Please design the nose piece of a toy quadcopter's hood. It closes the front edge, holds two headlights and takes knocks in a crash. The craft weighs up to 150 g.

Datum: centre plane x 0, y negative forward, z up from the floor, in mm.

- Outside: continue the hood. In plan it runs through (0, −71.3), (±14, −70.7) and (±24.3, −60.4), corners rounded. The crown is at z 41.7 at y −67 and heads for z 38 at y −73.
- Top shell behind: at z 41.5 the joint runs through (0, −67.4), (±13.5, −66.6) and (±23, −56.4), corners rounded to radius 60, 8 and 2, then out through the side walls toward (±30, −55.4). It leans 2° forward going up. Stay 0.1 off it. Under that shell you have room up to z 40, back to y −62.
- Lower shell: rim at z 33.5. Two posts at (±8, −64.6) end at z 34.3, with 1.55 holes open from below.
- Headlight lenses: 4.84 barrels centred at (±19.1, −65.6, 36.8), level, pointing 45° outward.

200,000 a year, dry use.

This is a thin curved strip that has to take knocks and match the hood, so I make it in ABS, injection moulded, with 1.1 mm walls.

The lower shell's posts lie behind the joint, under the top shell. Two webs, 1.4 mm thick, therefore run back from the front wall, and each carries a 3.4 mm boss standing on a post at z 34.3. A 1.1 mm pilot, 4.2 mm deep, takes a 1.4 mm thread-forming screw from below, so no screw shows from above. The boss ends at z 39.5, clear of the top shell's underside.

The headlight holes are 4.9 mm, which leaves 0.03 mm all round the lens barrels for glue. They point 45° outward, across the mould's opening direction, so each needs a slide. The back and underside stay open, so the core fills the inside and the lamps go in from behind.

CAD program (build123d, mm):

```python
"""Nose."""

import math
from collections import namedtuple
from functools import cache
from build123d import *

ADD, CUT, CLIP = Mode.ADD, Mode.SUBTRACT, Mode.INTERSECT
SIDES = (1, -1)
WALL, THIN, DRAFT, SLIGHT = 1.1, 1.0, 1.0, 0.6  # walls, and the draft outside and on ribs
Screw = namedtuple("Screw", "d pilot clear head boss")
SMALL = Screw(1.4, 1.1, 1.55, 3.0, 3.0)  # holds the nose to the lower shell
TOP = 46.8
SEAM_HIGH, SEAM_LOW, SEAM_RAMP = 33.5, 16.5, (-8, 17)
HOOD_SIDE, TAIL = 24.3, 43.4
HOOD_PLAN = [(0, -71.3, 60), (14, -70.7, 7), (HOOD_SIDE, -60.4, 7), (HOOD_SIDE, -18, 1.5), (16, -9)]
HOOD_ROWS = [(-73, 38.0, 37.3, 36.0), (-67, 41.7, 41.1, 39.4), (-61, 43.8, 43.2, 41.4), (-53, 45.5, 44.9, 42.7),
             (-42, 46.8, 46.2, 43.2), (-26, 47.9, 47.5, 43.4), (-7, 48.3, 48.0, 43.4)]
WING_ROOT, WING_EDGE, CHANNEL = 14.5, 22.6, 13.2
WING_END = ((15, -17.2, 47.7), (0.63, 0.39, 0.67))  # a point of the facet behind each wing, and its normal
SPINE_ROWS = [(-22, 18.4, 39.0, 13.9), (46, 17.2, 44.0, 13.4)]
TAIL_LEAN, TAIL_CORNER = 4, ((17.4, 37.0), (15.4, TAIL))
HIP_PLAN = [(12, 11.8), (25.2, 30.3, 1.5), (25.2, 37.5, 2), (15, 42.3), (12, 42.3)]
HIP_TOP, HIP_BLEND = ((18.7, 20.2, 24.4), (0.72, -0.14, 1)), (2.4, -0.14, 1)  # a point and the normal of its top, and that of its blend into the spine
CORNER_POST, CORNER_POST_RISE = (31.5, 32.7), 0.7  # a raised band up each rear corner of the spine: where its flank begins and ends
NOSE_SEAM = [(0, -67.4, 60), (13.5, -66.6, 8), (23, -56.4, 2), (30, -55.4)]
SCOOP, SCOOP_FLOOR, SCOOP_BACK = 10.6, 42.7, -57
VENT_PLAN, VENT_RISE = [(7.6, 18.5, 1.5), (7.6, 39.8, 0.8)], 0.8
GILLS, GILL_WIDTH, GILL = (9.8, 15.2, 20.6), 2.8, [(13.9, 49), (13.9, 45.3), (16.2, 41.9), (20, 41.9), (20, 49)]
KNOB, KNOB_D, KNOB_TOP = (12.8, 30.8), 7, 48.1
LIGHT, LIGHT_TURN, LIGHT_HOLE = (19.1, -65.6, 36.8), 45, 4.9
NOSE_SCREW, NOSE_LUG = (8, -64.6), (34.3, 39.5)


def tan(degrees):
    return math.tan(math.radians(degrees))


def polar(r, degrees):
    return r * math.cos(math.radians(degrees)), r * math.sin(math.radians(degrees))


def sided(corners, side):
    return [(side * c[0], *c[1:]) for c in corners]


def both(half):
    """A whole outline from its left half."""
    return [*half, *sided([c for c in half[::-1] if c[0]], -1)]


def box(x0, x1, y0, y1, r=0):
    return [(x0, y0, r), (x1, y0, r), (x1, y1, r), (x0, y1, r)]


def outline(corners, inset=0.0, plane=Plane.XY):
    """A polygon with rounded corners, set in by inset."""
    spots = [Vector(c[0], c[1]) for c in corners]
    way = math.copysign(1, sum(a.cross(b).Z for a, b in zip(spots, spots[1:] + spots[:1])))
    turns = []
    for k, corner in enumerate(corners):
        into, out = (spots[k] - spots[k - 1]).normalized(), (spots[(k + 1) % len(spots)] - spots[k]).normalized()
        bend, mean = math.atan2(into.cross(out).Z, into.dot(out)), (into + out).normalized()
        tip = spots[k] + Vector(-mean.Y, mean.X) * (way * inset / math.cos(bend / 2))
        r = max(corner[2] - inset * math.copysign(1, bend * way), 0.15) if corner[2:] and corner[2] else 0
        turns.append((tip - into * r * math.tan(abs(bend) / 2), into, tip + out * r * math.tan(abs(bend) / 2)))
    edges = []
    for (start, into, end), after in zip(turns, turns[1:] + turns[:1]):
        if (end - start).length > 1e-6:
            edges.append(Edge.make_tangent_arc(start, into, end))
        edges.append(Edge.make_line(end, after[0]))
    return plane * Face(Wire(edges))


def level(z):
    return Plane.XY.offset(z)


def station(y):
    return Plane.XZ.offset(-y)


def prism(corners, z0, z1, inset=0.0, draft=DRAFT, edge=0.0, mode=ADD):
    """The outline at z0, drafted toward z1, with a chamfer of edge there."""
    if not draft and not edge:
        return extrude(outline(corners, inset, level(z0)), z1 - z0, dir=(0, 0, 1), mode=mode)
    stops = [(z0, 0), *[(z1 + math.copysign(edge, z0 - z1), 0)] * bool(edge), (z1, edge)]
    loft([outline(corners, inset + more + abs(z - z0) * tan(draft), level(z)) for z, more in stops], ruled=True, mode=mode)


def spun(profile, at=Plane.XY, mode=ADD):
    """A profile (r, z), revolved about the z of a plane, or about the upright through a point."""
    at = at if isinstance(at, Plane) else Plane((*at, 0))
    revolve(at * outline(profile, plane=Plane.XZ), Axis(at.origin, at.z_dir), mode=mode)


def post(at, z0, z1, d, draft=SLIGHT, edge=0.0, mode=ADD):
    """A round post or hole, d across at z0, drafted toward z1, with a chamfer of edge there."""
    r = d / 2 - abs(z1 - z0) * tan(draft)
    spun([(0, z0), (d / 2, z0), *[(r, z1 + math.copysign(abs(edge), z0 - z1))] * bool(edge), (r - edge, z1), (0, z1)], at, mode)


def pilot(at, z0, z1, screw):
    """The cored hole of a thread-forming screw, with its lead-in at z0."""
    lead = z0 + math.copysign(0.25, z1 - z0)
    spun([(0, z0), (screw.pilot / 2 + 0.2, z0), (screw.pilot / 2, lead), (screw.pilot / 2, z1), (0, z1)], at, CUT)


def across(profile, x0, x1, inset=0.0, mode=ADD):
    """A profile (y, z), extruded along x."""
    extrude(outline(profile, inset, Plane.YZ.offset(x0)), x1 - x0, dir=(1, 0, 0), mode=mode)


def along(profile, y0, y1, inset=0.0, mode=ADD):
    """A profile (x, z), extruded along y."""
    extrude(outline(profile, inset, station(y0)), y1 - y0, dir=(0, 1, 0), mode=mode)


def facet(point, normal, inset=0.0, sides=SIDES):
    """Takes off what lies outside a plane, on both sides of the aircraft."""
    for s in sides:
        out = Vector(s * normal[0], *normal[1:]).normalized()
        split(bisect_by=Plane(Vector(s * point[0], *point[1:]) - out * inset, z_dir=out), keep=Keep.BOTTOM)


def hood_section(k, inset):
    y, crown, root, edge = HOOD_ROWS[k]
    before, after = HOOD_ROWS[max(k - 1, 0)], HOOD_ROWS[min(k + 1, len(HOOD_ROWS) - 1)]
    drop = inset * math.hypot(1, (after[1] - before[1]) / (after[0] - before[0]))
    wing = (root - edge) / (WING_EDGE - WING_ROOT)
    half = [(0, crown - drop), (8, crown - (crown - root) / 5 - drop), (WING_ROOT, root - drop * math.hypot(1, wing / 2)),
            (18.8, root - (root - edge) * 0.46 - drop * math.hypot(1, wing)), (WING_EDGE - inset * 0.5, edge - drop * 0.9),
            (24.5 - inset * 0.8, edge - 1.9 - drop * 0.6), (25.8 - inset, edge - 4.6 - drop * 0.3)]
    top = [Vector(x, y, z) for x, z in sided(half[:0:-1], -1) + half]
    steps = [-28, -25, -22.6, -18.8, -14.5, -8, 0, 8, 14.5, 18.8, 22.6, 25, 28]
    skirt = [top[-1], Vector(top[-1].X, y, 24), Vector(top[0].X, y, 24), top[0]]
    return Face(Wire([Edge.make_spline(top, parameters=steps), *(Edge.make_line(a, b) for a, b in zip(skirt, skirt[1:]))]))


def spine_section(y, rise, inset):
    first, last = SPINE_ROWS
    _, half, bevel, top = (a + (b - a) * (y - first[0]) / (last[0] - first[0]) for a, b in zip(first, last))
    half += rise
    side = [(half + 4.5 * tan(DRAFT), SEAM_LOW - 4.5), (half - (bevel - SEAM_LOW) * tan(DRAFT), bevel, 1.5), (top, TOP, 1.5)]
    return outline(both(side), inset, station(y))


def hood_plan(inset, z0, z1):
    """The hood's outline, widest at the seam."""
    prism(both(HOOD_PLAN), z0, z1, inset - abs(SEAM_HIGH - z0) * tan(DRAFT), mode=CLIP)


@cache
def upper_skin(inset):
    with BuildPart() as hood:
        loft([hood_section(k, inset) for k in range(len(HOOD_ROWS))])
        hood_plan(inset, 28, 52)
        facet(*WING_END, inset)
        along(both([(CHANNEL, TOP), (CHANNEL + 4, TOP + 4)]), -50, 0, -inset, CUT)  # channel between the wings
        scoop = [box(-SCOOP - more / 2, SCOOP + more / 2, -69, SCOOP_BACK + more, 1) for more in (0, 3)]
        loft([outline(c, -inset, level(SCOOP_FLOOR + up - inset)) for c, up in zip(scoop, (0, 3.6))], ruled=True, mode=CUT)
    with BuildPart() as spine:
        first, last = SPINE_ROWS
        stations = zip((first[0], *CORNER_POST, last[0]), (0, 0, CORNER_POST_RISE, CORNER_POST_RISE))
        loft([spine_section(y, rise, inset) for y, rise in stations], ruled=True)
        (x0, y0), (x1, y1) = TAIL_CORNER
        facet((0, TAIL, SEAM_LOW), (0, 1, tan(TAIL_LEAN)), inset, (1,))
        facet((x0, y0, SEAM_LOW), (y1 - y0, x0 - x1, 0.12), inset)
        facet((0, 40, TOP), (0, 1, 1), inset, (1,))
        for s in SIDES:
            for y0, y1 in [(GILLS[0] - 2.5, GILLS[-1] + 2.5)] if inset else [(y - GILL_WIDTH / 2, y + GILL_WIDTH / 2) for y in GILLS]:
                along(sided(GILL, s), y0, y1, -inset, CUT)
            post((s * KNOB[0], KNOB[1]), KNOB_TOP - inset, 40, KNOB_D - 2 * inset, -DRAFT)
        prism(both(VENT_PLAN), TOP - 0.4 - inset, TOP + VENT_RISE - inset, inset * 0.6, 35)
    with BuildPart() as hip:
        for normal in (HIP_TOP[1], HIP_BLEND):
            with BuildPart():
                prism(HIP_PLAN, SEAM_LOW - 3, 34, inset - 3 * tan(DRAFT))
                facet(HIP_TOP[0], normal, inset, (1,))
    with BuildPart() as skin:
        add([hood.part, spine.part, hip.part, hip.part.mirror(Plane.YZ)])
    return skin.part


def below_seam(mode):
    """All that lies under the seam between the shells."""
    across([(-120, -40), (100, -40), (100, SEAM_LOW), (SEAM_RAMP[1], SEAM_LOW), (SEAM_RAMP[0], SEAM_HIGH), (-120, SEAM_HIGH)], -80, 80, mode=mode)


def nose_zone(gap, mode, top=52):
    """All that lies ahead of the nose's seam."""
    prism(both([*NOSE_SEAM, (30, -80)]), 30, top, -gap - (41.5 - 30) * tan(2), 2, mode=mode)


def light_plane(side):
    x, y = polar(1, LIGHT_TURN - 90)
    return Plane((side * LIGHT[0], *LIGHT[1:]), x_dir=(0, 0, 1), z_dir=(side * x, y, 0))


@cache
def upper_shell():
    """Top shell and nose in one, before they are parted."""
    with BuildPart() as shell:
        add(upper_skin(0))
        below_seam(CUT)
        add(upper_skin(WALL), mode=CUT)
    return shell.part


x, y = NOSE_SCREW
with BuildPart() as nose:
    add(upper_shell())
    with BuildPart():  # two webs carry the screw lugs, which reach under the top shell
        for s in SIDES:
            prism(sided(box(x - 0.7, x + 0.7, -72, y), s), NOSE_LUG[0], 45, draft=-SLIGHT)
        add(upper_skin(WALL / 2), mode=CLIP)
    nose_zone(-0.1, CLIP)
    for s in SIDES:
        prism(sided(box(x - 0.7, x + 0.7, y - 3.2, y), s), *NOSE_LUG, draft=SLIGHT)
        post((s * x, y), *NOSE_LUG, SMALL.boss + 0.4)
        pilot((s * x, y), NOSE_LUG[0], NOSE_LUG[1] - THIN, SMALL)
        post(light_plane(s), -2, 1, LIGHT_HOLE, 0, mode=CUT)

result = nose.part
```
